- Guards the point of the left shoulder against knocks, on a jacket for laboratory work. No actuator load.
- Datum: the centre of the shoulder's rounding, 12 mm below the joint.
- It sits on a felt pad whose outside is a ball of 57 mm radius about the datum. Below, this runs into a 55 mm radius cylinder along the arm, which hangs 7° out. Toward the neck it runs into a cone rising at 35°, reaching 69 mm radius after 92 mm.
- The pad covers the outer half of the shoulder and ends 63 mm below the datum; stay on it.
- The pad's middle faces 24° forward of straight out, and so does the guard's.
- The arm is raised and lowered all day, so edges mustn't dig in.
- Yearly need: 5.

A ball, a cylinder and a cone meet under this cap, and a printed part can follow all three at no extra cost. At five a year that settles it: PA12, sintered and dyed, 2.5 mm thick.

It covers about 120 mm front to back and 110 mm in height, and ends 54 mm below the datum at most, inside the pad's 63 mm. Over the point of the shoulder the shell swells into a dome, 57 mm in half length and 46 mm in radius. Its inside stands up to about 8 mm off the pad, so a knock there has to flex the dome before it reaches the felt. An 8 mm blend joins dome and shell, to avoid a sharp crease where it bends. The outline has 26 mm corners for the moving arm. Square edges on the rim could still dig in as the arm rises, so they are rounded by 1 mm, inside and out. Creases between ball, cone and cylinder cross the rim and make a fillet in the model unreliable, so the cap is printed with a square rim. At five a year the rounding is quickly done by hand, with a file and abrasive paper, and checked with a radius gauge. It comes before dyeing, because the dye colours only the skin. That leaves a flat of about 0.5 mm between the two roundings.

A slim crescent opening is cut in front and behind. Holes of 1.5 mm round the rim take the thread that sews it to the pad.

CAD program (build123d, mm):

```python
"""Left shoulder cap."""

import functools
import math
from build123d import *

FAR = 1000
SHOULDER_AT = (0, -196, 690)
ARM_OUT = 7
HANGING = Pos(SHOULDER_AT) * Rot(-ARM_OUT, 0, 0)
CLOTH = 1
SHELL = 2.5
STITCH_D, STITCH_PITCH, STITCH_EDGE = 1.5, 10, 3.5  # no needle goes through sintered nylon, so each shell has holes for its seam
HEAD_DROP, HEAD_R, CROWN_R, CROWN_RUN, CROWN_RISE = 12, 52, 64, 92, 35
HEAD = HANGING * Pos(0, 0, -HEAD_DROP)
SHOULDER_PAD_T = 4
CAP_TURN = 24
CAP = HEAD * Rot(0, 0, CAP_TURN)
CAP_OUTLINE = ((-90, -46, 0), (-34, -54, 26), (-4, -30, 26), (-4, 24, 26), (-38, 68, 0), (-90, 68, 0))
DOME_AT, DOME_LENGTH, DOME_R, DOME_BLEND = (0, -21, 4), 57, 46, 8
CRESCENT = ((-27, 31), (-27, 6), (-41, -10), (-23, 6))
ARM_R = 50


def capsule(start, end, r0, r1):
    """Two balls and the cone that touches both."""
    start, end = Vector(start), Vector(end)
    run = (end - start).length
    lean = math.degrees(math.asin((r1 - r0) / run))
    with BuildPart() as solid:
        with BuildSketch(Plane.XZ):
            with BuildLine():
                a = CenterArc((0, 0), r0, -90, 90 - lean)
                b = CenterArc((0, run), r1, -lean, 90 + lean)
                Line(a @ 1, b @ 0)
                Line(b @ 1, a @ 0)
            make_face()
        revolve(axis=Axis.Z)
    way = (end - start).normalized()
    return Plane(start, x_dir=way.cross(Vector(1, 0, 0)), z_dir=way).location * solid.part


def outline(corners):
    """A flat face through corners (x, y, radius)."""
    with BuildSketch() as flat:
        with BuildLine():
            Polyline([c[:2] for c in corners], close=True)
        make_face()
        for x, y, radius in corners:
            if radius:
                fillet(flat.vertices().sort_by_distance((x, y, 0))[0], radius)
    return flat.face()


def inset(corners, by):
    """The corners of an outline that lies further in."""
    points = [Vector(c[:2]) for c in corners]
    turn = math.copysign(1, sum(a.cross(b).Z for a, b in zip(points, points[1:] + points[:1])))
    out = []
    for before, p, after, corner in zip(points[-1:] + points, points, points[1:] + points[:1], corners):
        n0, n1 = (Vector(-d.Y, d.X).normalized() * turn for d in (p - before, after - p))
        q = p + (n0 + n1) * (by / (1 + n0.dot(n1)))
        out.append((q.X, q.Y, max(corner[2] - by, 0)))
    return out


def seam(corners, pitch=STITCH_PITCH):
    """Evenly spaced points just inside an outline."""
    line = outline(inset(corners, STITCH_EDGE)).outer_wire()
    count = round(line.length / pitch)
    return line.positions([k / count for k in range(count)])


def seam_on(form, corners):
    """Places for stitch holes on a form, just inside an outline that is seen along x."""
    places = []
    for p in seam(corners, 1):
        for point, normal in form.find_intersection_points(Axis((-FAR, p.X, p.Y), (1, 0, 0))):
            if all((point - other.position).length > STITCH_PITCH - 1 for other in places):
                places.append(Plane(point, z_dir=normal).location)
    return places


def crown(grow):
    """The slope of the right shoulder, from the head of the sleeve toward the neck."""
    rise = math.radians(CROWN_RISE)
    return capsule(HEAD.position, HEAD.position + Vector(0, math.cos(rise), math.sin(rise)) * CROWN_RUN, HEAD_R + grow, CROWN_R + grow)


@functools.cache
def shoulder_form(grow):
    with BuildPart() as form:
        add(crown(grow))
        add(HEAD * Solid.make_cylinder(ARM_R + grow, 120, Plane((0, 0, -120), x_dir=(0, 1, 0), z_dir=(0, 0, 1))))
    return form.part


def cap_form(grow):
    """The shoulder's cloth, in the frame of its pad and cap."""
    return CAP.inverse() * shoulder_form(CLOTH + grow)


def dome(grow):
    with BuildPart() as bulge:
        with BuildSketch():
            Ellipse(DOME_LENGTH + grow, DOME_R + grow)
            split(bisect_by=Plane.XZ, keep=Keep.BOTTOM)
        revolve(axis=Axis.X)
    return Pos(DOME_AT) * bulge.part


@functools.cache
def make_right_shoulder_cap():
    with BuildPart() as cap:
        add([cap_form(SHOULDER_PAD_T + SHELL), dome(0)])
        fillet(cap.faces().filter_by(GeomType.REVOLUTION).edges().filter_by(GeomType.BSPLINE), DOME_BLEND)
        with BuildSketch(Plane.YZ):
            add(outline(CAP_OUTLINE))
        extrude(amount=100, both=True, mode=Mode.INTERSECT)
        add([cap_form(SHOULDER_PAD_T), dome(-SHELL)], mode=Mode.SUBTRACT)
        # The rim is printed square, as creases of the form cross it; both its edges are rounded by 1 mm by hand, before dyeing.
        with BuildSketch(Plane.YZ):
            with BuildLine():
                ThreePointArc(*CRESCENT[:3])
                ThreePointArc(CRESCENT[2], CRESCENT[3], CRESCENT[0])
            make_face()
        extrude(amount=100, both=True, mode=Mode.SUBTRACT)
        with Locations(seam_on(cap_form(SHOULDER_PAD_T + SHELL / 2), CAP_OUTLINE)):
            Cylinder(STITCH_D / 2, 4 * SHELL, mode=Mode.SUBTRACT)
    return cap.part


part = make_right_shoulder_cap()
plane = Plane.YZ

with BuildPart() as other:
    add(part.mirror(plane))

result = other.part
```
